A forklift's control card limits the motor current by reading the voltage across a resistor in the return path. This part is that resistor.

Datum: midway between its two studs, at the height of their seats; x points inward, y from stud to stud.
- M6 studs at y ±36
- Signal: 40 to 60 mV at 450 A, taken by two soldered wires between the studs
- Current: 150 A for an hour, 450 A for 10 s
- Seats: at y -36 a brass spacer, 16 mm across; at y 36 a nut, 10 mm across flats, on a 21.3 mm insulating post
- The block that carries them ends at x -8
- A hand may press down with 200 N at x -24.5, midway between the studs
- Air up to 50 °C, no airflow
- Room: x -30 to 14, y ±50, down to 24 mm below the seats
- 1,500 a year

For 45 mV at 450 A the resistance must be 0.1 milliohm. Brass conducts about 28% as well as copper, so the same shape in copper would give only some 13 mV. Brass gains about 0.15% per kelvin, so 40 K of warming adds 6%, which still fits the range.

A window 24 mm wide separates two pads. The current has to go round it through a narrow web and a folded channel, 20 mm deep, that hangs outside the block's edge and clears the post by 4 mm. Current crowds into the channel's near wall, so the value is an estimate and has to be measured. The window also has a notch beside one pad and a 3 mm nick in the web.

The strip is 1.5 mm thick, laser-cut and folded to a 1.5 mm inside radius. Under the 200 N push, the notched pad, 22 mm wide, bends at the nut's edge: 100 N x 19.5 mm / 8.25 mm³ = 236 MPa. That calls for half-hard strip and a test.

The model, in CadQuery:

```python
"""Shunt."""

import cadquery as cq

CLEAR = {4: 4.5, 5: 5.5, 6: 6.6, 8: 9, 10: 11}
SHUNT_T, SHUNT_R, SHUNT_L, SHUNT_PITCH, SHUNT_GAP = 1.5, 1.5, 90, 72, 24
SHUNT_PAD, SHUNT_FOLD, SHUNT_WEB, SHUNT_U, SHUNT_DEEP, SHUNT_NOTCH = 11, 15.5, 10, 9, 20, (6, 11)
SHUNT_TRIM = 3


def bent_strip(outline, inner, outer, thickness, radius, width):
    """Strip bent from a sharp outline in XZ, with that inside radius."""
    strip = cq.Workplane("XZ").polyline(outline).close().extrude(width / 2, both=True)
    for corners, r in ((inner, radius), (outer, radius + thickness)):
        for x, z in corners:
            strip = strip.edges(cq.selectors.NearestToPointSelector((x, 0, z))).fillet(r)
    return strip


def shunt_window():
    half, (wide, deep) = SHUNT_GAP / 2, SHUNT_NOTCH
    return [(-SHUNT_WEB, -half), (SHUNT_PAD, -half), (SHUNT_PAD, half), (deep / 3 + wide - SHUNT_WEB, half), (wide - SHUNT_WEB, half + deep), (-SHUNT_WEB, half + deep),
            *[(-SHUNT_WEB - x * SHUNT_TRIM, y * SHUNT_TRIM / 2) for x, y in ((0, 1), (1, 1), (1, -1), (0, -1))]]


# Faces of the two upright legs and of the floor between them
right, left = -SHUNT_FOLD + SHUNT_T / 2, -SHUNT_FOLD - SHUNT_T / 2
far_right, far_left = right - SHUNT_U, left - SHUNT_U
bottom, floor = -SHUNT_DEEP, SHUNT_T - SHUNT_DEEP

inner = [(right, 0), (left, floor), (far_right, floor)]
outer = [(left, SHUNT_T), (right, bottom), (far_left, bottom)]
outline = [
    (SHUNT_PAD, 0), (SHUNT_PAD, SHUNT_T), (left, SHUNT_T), (left, floor), (far_right, floor),
    (far_right, SHUNT_T), (far_left, SHUNT_T), (far_left, bottom), (right, bottom), (right, 0),
]

strip = bent_strip(outline, inner, outer, SHUNT_T, SHUNT_R, SHUNT_L)
window = cq.Workplane("XY").polyline(shunt_window()).close().extrude(SHUNT_T)
holes = (
    cq.Workplane("XY")
    .pushPoints([(0, -SHUNT_PITCH / 2), (0, SHUNT_PITCH / 2)])
    .circle(CLEAR[6] / 2)
    .extrude(SHUNT_T)
)

result = strip.cut(window).cut(holes)
```
